- Datum: side face of the elbow bracket. x runs forward from the upper tube's centre line, z up along the tube from the level of the elbow axis.
- Job: carry the far end of the elbow's axle, a 6.94 mm stub at x = 46, z = 0, standing 4 to 10.5 mm off the face.
- Bracket: 4.5 mm pins with M3 screws through it at x = 0, z = -10.5 and -23.5; an 8.2 mm locating hole, 2.5 mm deep, at x = 0, z = 4.
- Moving neighbour: the forearm turns between bracket and cheek. Its 25 mm flange on the axle reaches 3 mm off the face, and the 9 mm shoulder at the root of the stub 4 mm. Only its tie bridge stands higher, 14.3 mm off the face: it swings round the cheek's edge, 18.5 mm and more from the axis, until the forearm points up and back at 45°.
- Leads are tied near x = -3 and x = 27.
- Load: 237 N across the stub when the operator pushes the gripper sideways.
- Indoors, no lubrication; 300 a year.

The cheek must reach 46 mm past its fixing and still hold the stub square. A foot 16 mm wide stands on the bracket, and a 3.5 mm plate runs forward from it, 4.5 mm off the face. That leaves 1.5 mm over the turning flange and 0.5 mm over the axle's shoulder.

A plate this thin is too short a bearing, so a 14 mm boss lengthens the 7 mm bore to 7 mm. About 5 mm of stub bears after the chamfers: 237 N gives roughly 7 MPa, which PA12 can take in slow, dry turning.

An 8 mm peg locates the cheek in the bracket while the two pins lock it. The peg is 2 mm long and ends 0.5 mm short of the floor of its hole: with a peg as long as the hole is deep, one sintered slightly long would hold the foot off the bracket and tilt the bore. The bore is reamed and the pin holes drilled in one jig that holds the piece by this peg, so sintering errors do not shift the axis. The piece is sintered flat. Sunk hexagons hold the nuts, and two bridges take the cable ties.

CAD program (CadQuery, mm):

```python
"""Elbow cheek. Carries the far side of the elbow. y = 0 is the middle of the upper tube; the bracket's side face lies at y = 11.5"""

import math
import cadquery as cq

UPPER_ARM, ELBOW_OFFSET = 237, 46
WALL = 2.5
LEAD_IN = 0.5
FIT = 0.1
NUT = {3: (5.5, 2.4), 4: (7, 2)}  # the M4 is a thin nut
BRIDGE_L, BRIDGE_W, BRIDGE_H = 6, 4, 2.8  # bridge for a cable tie
STUB_D = 7
POST_Y = 16
POST_T = 7
POST_R = 10
TUBE = 16
TUBE_START = 20
UPPER_TUBE = 215
BOLTS_IN = (8.5, 21.5)  # cross screws, from a tube's end
SPRING_PIN = {3: (4.5, 0.5), 4: (6, 0.75)}
BRACKET_Y = 11.5
NUT_SUNK = 1.5
CHEEK_T = 3.5
ELBOW_NUT_Y = POST_Y + CHEEK_T - NUT_SUNK
PEG_D, PEG_Z = 8, 4  # locates the cheek in the elbow bracket
PEG_L = WALL - 0.5  # ends short of the floor of its hole, which is WALL deep


def across_arm(y, x=0, z=0):
    return cq.Workplane("XZ", origin=(x, y, z))


def tie_bridge(plane, stem=1, width=BRIDGE_W):
    """The lead lies along x on top of it, and the tie passes under it."""
    on = (True, True, False)
    bridge = cq.Workplane(plane).workplane(offset=-stem).box(BRIDGE_L, width, BRIDGE_H + stem, centered=on)
    return bridge.cut(cq.Workplane(plane).box(BRIDGE_L / 2, width, BRIDGE_H / 2, centered=on))


ELBOW_FLOOR = TUBE_START + UPPER_TUBE - UPPER_ARM
ELBOW_BOLTS = [ELBOW_FLOOR - z for z in BOLTS_IN]
LEAN = math.radians(20)  # sends a loop up and away from the arm
ELBOW_BRIDGE = cq.Plane(origin=(-3, POST_Y + CHEEK_T, 2), xDir=(0, 0, 1), normal=(0, 1, 0))
CHEEK_BRIDGE = cq.Plane(
    origin=(27, POST_Y + CHEEK_T + 1, 0),
    xDir=(0, math.sin(LEAN), math.cos(LEAN)),
    normal=(0, math.cos(LEAN), -math.sin(LEAN)),
)

low, half = ELBOW_BOLTS[1] - 5, TUBE / 2
side = [(-half, low), (half, low), (20, -17), (ELBOW_OFFSET, -POST_R), (ELBOW_OFFSET, POST_R), (-half, POST_R)]
cheek = (
    across_arm(POST_Y)
    .polyline(side)
    .close()
    .extrude(-CHEEK_T)
    .edges("|Y")
    .filter(lambda e: e.Center().x < half + 1)
    .fillet(4)
)
cheek = cheek.union(across_arm(POST_Y, ELBOW_OFFSET).circle(POST_R).extrude(-CHEEK_T))

# Pad against the bracket
pad = (
    across_arm(POST_Y, z=(low + POST_R) / 2)
    .rect(TUBE, POST_R - low)
    .extrude(POST_Y - BRACKET_Y)
    .edges("|Y")
    .fillet(4)
)
cheek = cheek.union(pad)

# Bore for the stub, with a lead-in
cheek = (
    cheek.union(across_arm(POST_Y, ELBOW_OFFSET).circle(STUB_D).extrude(-POST_T))
    .copyWorkplane(across_arm(POST_Y, ELBOW_OFFSET))
    .cskHole(STUB_D, STUB_D + 2 * LEAD_IN, 90)
)

# Holes of the spring pins, under pockets that keep the nuts of the screws from turning
nuts = [(0, z) for z in ELBOW_BOLTS]
cheek = (
    cheek.copyWorkplane(across_arm(ELBOW_NUT_Y))
    .pushPoints(nuts)
    .polygon(6, (NUT[3][0] + 2 * FIT) / math.cos(math.pi / 6))
    .cutBlind(-(NUT_SUNK + 1))
    .copyWorkplane(across_arm(ELBOW_NUT_Y))
    .pushPoints(nuts)
    .circle(SPRING_PIN[3][0] / 2)
    .cutThruAll()
)

cheek = cheek.union(across_arm(BRACKET_Y, z=PEG_Z).circle(PEG_D / 2).extrude(PEG_L))
cheek = cheek.union(tie_bridge(ELBOW_BRIDGE))
cheek = cheek.union(tie_bridge(CHEEK_BRIDGE, 3))

result = cheek
```
